The left wall of a robot's control cabinet has a service opening. Design its door; 60 a year.

In mm from the wall's lower rear corner, forward and up:
- Wall corners: (0, 0), (900, 0), (900, 436), (778, 550), (57, 550), (0, 493).
- The opening's edge runs 34 inside them.
- M4 nuts in the wall: (17.5, 47.5), (882.5, 47.5), (882.5, 428), (771, 532.5), (64, 532.5), (17.5, 486).
- Foam tape 15 wide and 3 thick lies round the opening and must be pressed evenly, to 2.
- A metal frame 13 wide lies on the door's rim under the screw heads. Its outer edge runs 10 inside the wall's.
- The door may stand out up to 45.
- Fans keep a slight pressure inside. The door must not drum or bulge, and must survive knocks from cartons.

A flat sheet of this size would drum. The door is therefore one ABS sheet, 3 mm thick, vacuum-formed with a raised middle. The middle stands 20 mm above the rim, and its sloping facets stiffen the panel. ABS also springs back from knocks that would dent thin steel.

The facets take between 25 and 103 mm in plan to rise those 20 mm, so the sheet releases freely from its tool and isn't drawn thin. The door is 23 mm deep in all, and on its pressed tape it stands 25 mm out from the wall.

The edge follows the wall, 10 mm inside it, under the frame's edge. A flat rim about 17 mm wide remains below the raised part. It takes the 13 mm frame with 4 mm to spare, but the frame is too limber to carry the pull of six screws along the whole seal. The lower corners have a 30 mm radius; their screws sit 30 mm higher, on the straight edge. After forming, the outline is trimmed, the holes are drilled and the door is painted.

Twenty screws press the tape. With only the wall's six nuts, the lower screws would be 865 mm apart, and soft foam squeezed by a third pushes back with about 0.3 N per mm of edge. That would bow the door by 8 mm or more between them, where 1 mm already frees the tape. So there are fourteen more, and none is more than 155 mm from the next. Over so short a span the rim bends by itself. The 3 mm rim and a 2 mm aluminium frame, held flat at each screw, have a bending stiffness of about 690,000 N mm2. Even without the facets' help they bow by no more than 0.3 x 155^4 / (384 x 690,000) = 0.65 mm. So the tape stays pressed all round, though less between the screws than at them.

The wall's designer is asked for fourteen more M4 nuts, and the frame's for as many 4.5 mm holes, at these places:
- Bottom, 17.5 up: 75, 225, 375, 525, 675 and 825 forward.
- Top, 532.5 up: 205.6, 347.0, 488.4 and 629.7 forward.
- Rear side, 17.5 forward: 193.6 and 339.7 up.
- Front side, 882.5 forward: 174.5 and 301.4 up.

The door's holes are 9 mm, because 4.5 mm would be too tight for ABS. Over 20 degrees it grows about 1.4 mm more than the steel wall between the end screws, and such holes would give only 0.5 mm, so the door would bulge. Bare screws, when tightened, would also crush the tape below 2 mm and clamp the door fast. Each screw therefore has a steel sleeve between frame and wall, 7 mm across and 5 mm long, for 3 mm of door and 2 mm of tape. The 9 mm holes leave 2 mm for the growth, and 3 mm of ABS to the door's edge. The tape's holes are punched 7 mm; the frame keeps its 4.5 mm holes and covers the door's.

The model, in CadQuery:

```python
"""Side door. Origin at the wall's lower rear corner, on the rim's inner face; forward is -x, up is y and outward is z."""

import math
import cadquery as cq

Z = cq.Vector(0, 0, 1)
SLEEVE_D, SLEEVE_PLAY = 7, 2  # a steel sleeve on each screw, and room for the ABS to outgrow the wall
FORMED_T = 3
CABINET_L = 900
CABINET_H = 550
CABINET_OUTLINE = [(0, 0), (CABINET_L, 0), (CABINET_L, 436), (778, CABINET_H), (57, CABINET_H), (0, 493)]
TRIM_MARGIN = 10
TRIM_W = 13
SIDE_DOOR_RISE, SIDE_DOOR_FACETS = 20, (52, 116, 130, 126, 112, 76)  # in from each edge of the cabinet
SIDE_DOOR_RADII, SIDE_DOOR_FACET_R = (30, 30, 10, 10, 10, 10), 18


def inset(points, by):
    """The line that runs to the left of this one, by one distance or by one for each edge."""
    dots = [cq.Vector(*p) for p in points]
    edges = list(zip(dots, dots[1:] + dots[:1]))
    gaps = by if isinstance(by, (list, tuple)) else [by] * len(edges)
    lines = [(Z.cross(b - a).normalized(), gap) for (a, b), gap in zip(edges, gaps)]
    moved = []
    for k, dot in enumerate(dots):
        (m, p), (n, q) = lines[k - 1], lines[k]
        sine = m.cross(n).z
        moved.append((dot.x + (p * n.y - q * m.y) / sine, dot.y + (q * m.x - p * n.x) / sine))
    return moved


def outline(points, radii):
    """A polygon with one corner radius for each corner."""
    wire = cq.Wire.makePolygon([cq.Vector(*p) for p in points], close=True)
    for point, r in zip(points, radii):
        if r:
            corner = min(wire.Vertices(), key=lambda v: (v.Center() - cq.Vector(*point)).Length)
            wire = wire.fillet2D(r, [corner])
    return wire


def between(a, b, count):
    """Evenly spaced points from a to b, without these two."""
    return [(a[0] + (b[0] - a[0]) * k / (count + 1), a[1] + (b[1] - a[1]) * k / (count + 1)) for k in range(1, count + 1)]


SIDE_DOOR_EDGE = inset(CABINET_OUTLINE, TRIM_MARGIN)
CORNER_SCREWS = [(y, z + (r > TRIM_W) * r) for (y, z), r in zip(inset(SIDE_DOOR_EDGE, TRIM_W / 2 + 1), SIDE_DOOR_RADII)]
BOTTOM_SCREWS = [(y, TRIM_MARGIN + TRIM_W / 2 + 1) for y in range(75, CABINET_L, 150)]
EDGE_SCREWS = [spot for a, b, count in zip(CORNER_SCREWS, CORNER_SCREWS[1:] + CORNER_SCREWS[:1], (0, 2, 0, 4, 0, 2)) for spot in between(a, b, count)]  # up the sides and along the top
SIDE_DOOR_SCREWS = CORNER_SCREWS + BOTTOM_SCREWS + EDGE_SCREWS  # at most 155 apart, to press the tape evenly


def side_door_sections(wall):
    """The raised middle of the side door: its foot and its top."""
    foot = TRIM_MARGIN + TRIM_W + 4
    shifts = [wall * math.tan(math.atan2(SIDE_DOOR_RISE, facet - foot) / 2) for facet in SIDE_DOOR_FACETS]
    levels = ((0, [foot] * len(shifts)), (SIDE_DOOR_RISE, SIDE_DOOR_FACETS))
    return [
        outline(inset(CABINET_OUTLINE, [a + b for a, b in zip(by, shifts)]), [SIDE_DOOR_FACET_R] * 2 + [0] * 4).moved(
            cq.Location(cq.Vector(0, 0, z + FORMED_T - wall))
        )
        for z, by in levels
    ]


def make_side_door():
    return (
        cq.Workplane("XY")
        .add(outline(SIDE_DOOR_EDGE, SIDE_DOOR_RADII))
        .toPending()
        .extrude(FORMED_T)
        .union(cq.Workplane(obj=cq.Solid.makeLoft(side_door_sections(0), True)))
        .cut(cq.Workplane(obj=cq.Solid.makeLoft(side_door_sections(FORMED_T), True)))
        .cut(cq.Workplane("XY").pushPoints(SIDE_DOOR_SCREWS).circle((SLEEVE_D + SLEEVE_PLAY) / 2).extrude(FORMED_T))
        .mirror("YZ")  # it faces left
    )


result = make_side_door()
```
